Between the middle and rear wheels of a small rover there is a gap in the drive. Please fill it with a gear that passes the motion on, so that both wheels turn the same way at the same speed.

Take z = 0 as a plane 0.15 outside the end of the frame's boss, with z outward.

- Both wheels carry rings of 54 teeth, module 0.8, 20 degrees, shift -0.3, from z 0.7 to 3.3. Their axes lie 26.4 either side of yours.
- Beyond z 3.3 each wheel has a flange of radius 22.7. Keep 0.6 away from it.
- The pin is fixed: 1.5 shank, 2.8 boss, underside of its head at z 2.85.
- Frame ribs come up to z -1.1.

At worst the rear wheel alone stalls at 35 mN m. Speed is 900 rpm, unsealed. The moulds can't fill walls under 0.6. Quantity: 400,000 a year.

At 26.4 from a 54-tooth ring of module 0.8, the gear has 12 teeth. A shift of +0.3 matches the rings and thickens the roots of so small a gear. The teeth are a little short, 0.9 of the module.

The worst tooth load is 35 / 21.6 = 1.6 N. An idler gets it from both sides in the same direction, so the pin sees 3.2 N. Over a bearing 1.5 x 2.3, between the lead-ins, that is 0.9 MPa, which plain PA6 can take without a bush.

The gear is 2.7 long: it stops 0.6 short of the flanges, and 2.0 of it meshes. The 0.7 behind the rings covers end play and lengthens the bearing.

A ring-shaped pocket, 2.1 deep, keeps the walls even for moulding. It leaves 0.6 under the roots, a 0.6 web at the outer end and a hub 3.0 across. The bore is 1.65, with a lead-in at both ends for the pin.

The part in build123d (millimetres):

```python
"""Idler."""

import math
from build123d import *

END_PLAY = 0.15  # at each end of a wheel or gear
LINK_PINION = (0.8, 12, 0.3, 0.9)
PRESSURE_ANGLE = 20
BACKLASH = 0.2  # in modules, for a pair


def tip_radius(teeth):
    module, count, shift, addendum = teeth
    return module * (count / 2 + shift + addendum)


def polar(radius, angle, centre=(0, 0)):
    return centre[0] + radius * math.cos(math.radians(angle)), centre[1] + radius * math.sin(math.radians(angle))


WHEEL_Y = 47.3
RING_FACE = 2.6
AXLE_PIN = (1.5, 11, 2.8, 0.5, 2.5, 1.1)
RUN_FIT = 0.15  # on the diameter
LINK_END_Y = WHEEL_Y + RING_FACE - 4 * END_PLAY  # clear of the tyre's flange
IDLER_Y = 46.6
GEAR_WEB, GEAR_RIM, GEAR_HUB_R = 0.6, 0.6, 1.5


def gear_outline(teeth):
    """A spur gear with one tooth on +x; each flank is an arc through three points of the involute."""
    module, count, shift, _ = teeth
    alpha = math.radians(PRESSURE_ANGLE)
    base, root, tip = module * count / 2 * math.cos(alpha), module * (count / 2 + shift - 1.25), tip_radius(teeth)
    start = max(base, root)

    def half(radius):
        roll = math.acos(base / radius)
        thickness = math.pi / 2 + 2 * shift * math.tan(alpha) - BACKLASH / 2
        return math.degrees(thickness / count + math.tan(alpha) - alpha - math.tan(roll) + roll)

    radii, pitch, edges = (start, (start + tip) / 2, tip), 360 / count, []
    for k in range(count):
        rise, fall = ([polar(r, k * pitch + way * half(r)) for r in radii] for way in (-1, 1))
        edges += [Edge.make_three_point_arc(*rise), Edge.make_line(rise[-1], fall[-1]), Edge.make_three_point_arc(*fall[::-1])]
        gap = [(k * pitch + half(start)), (k + 1) * pitch - half(start)]
        corners = [polar(r, a) for r, a in ((start, gap[0]), (root, gap[0]), (root, gap[1]), (start, gap[1]))]
        edges += [Edge.make_line(a, b) for a, b in zip(corners, corners[1:]) if math.dist(a, b) > 1e-6]
    return Face(Wire(edges))


def root_radius(teeth):
    return teeth[0] * (teeth[1] / 2 + teeth[2] - 1.25)


def bore_with_lead_in(diameter, length, lead=0.2):
    """A bore from z = 0 to length, with a lead-in at both ends."""
    r = diameter / 2
    with BuildPart() as bore:
        with BuildSketch(Plane.XZ):
            Polygon((0, 0), (r + lead, 0), (r, lead), (r, length - lead), (r + lead, length), (0, length), align=None)
        revolve(axis=Axis.Z)
    return bore.part


length = LINK_END_Y - IDLER_Y
with BuildPart() as gear:
    extrude(gear_outline(LINK_PINION), amount=length)
    with BuildSketch():
        Circle(root_radius(LINK_PINION) - GEAR_RIM)
        Circle(GEAR_HUB_R, mode=Mode.SUBTRACT)
    extrude(amount=length - GEAR_WEB, mode=Mode.SUBTRACT)
    add(bore_with_lead_in(AXLE_PIN[0] + RUN_FIT, length), mode=Mode.SUBTRACT)

result = gear.part
```
